In a pancake machine, each cooking cassette hangs on two rods that stand out from an upright sheet wall, and this part sits around a rod's M8 tail, between the wall and the rod's 12 mm shoulder. The wall has an 8.2 mm hole, and the shoulder and the cassette's rear rail both stop 20 mm in front of it; that rail has a 12.2 mm hole, or at one rod a slot 13 mm long. The heavier cassette weighs 5.6 kg, shared by two rods, with its centre 131 mm from the wall, and the place is warm and washed; a year's machines take 4,000.

This is a plain spacer that must be square, so it is turned from 303 bar, which cuts freely and resists washing. Both ends are faced, because any error in squareness tilts the rod.

The length is 20 mm, as the wall and rail dictate. The bore is 8.2 mm for the M8 tail. The outside is 22 mm, with 0.5 mm chamfers: wide enough to stop the rail around its 12.2 mm hole and beside the 13 mm slot, and to spread the rod's moment over the thin wall.

That moment is 27 N × 131 mm = 3.5 N m. On a ring of 21 over 8.2 mm, the joint at the wall stays closed if the nut clamps with 3.5 / 0.0030 = 1.2 kN. The rod's 12 mm shoulder bears on a narrower ring and needs 27 × 0.111 / 0.0022 = 1.4 kN, which an M8 nut easily gives.

The model, in CadQuery:

```python
"""Rod collar."""

import cadquery as cq

WALL = 297  # the bulkhead's front face
MID = 166
RAIL_Y = 55
COLLAR_D, COLLAR_BORE, COLLAR_L = 22, 8.2, WALL - (2 * MID - RAIL_Y)


def plain_pin(d, length, edge=0.5):
    return cq.Workplane("XY").circle(d / 2).extrude(length).faces("<Z or >Z").edges().chamfer(edge)


result = plain_pin(COLLAR_D, COLLAR_L).faces(">Z").workplane().hole(COLLAR_BORE)
```
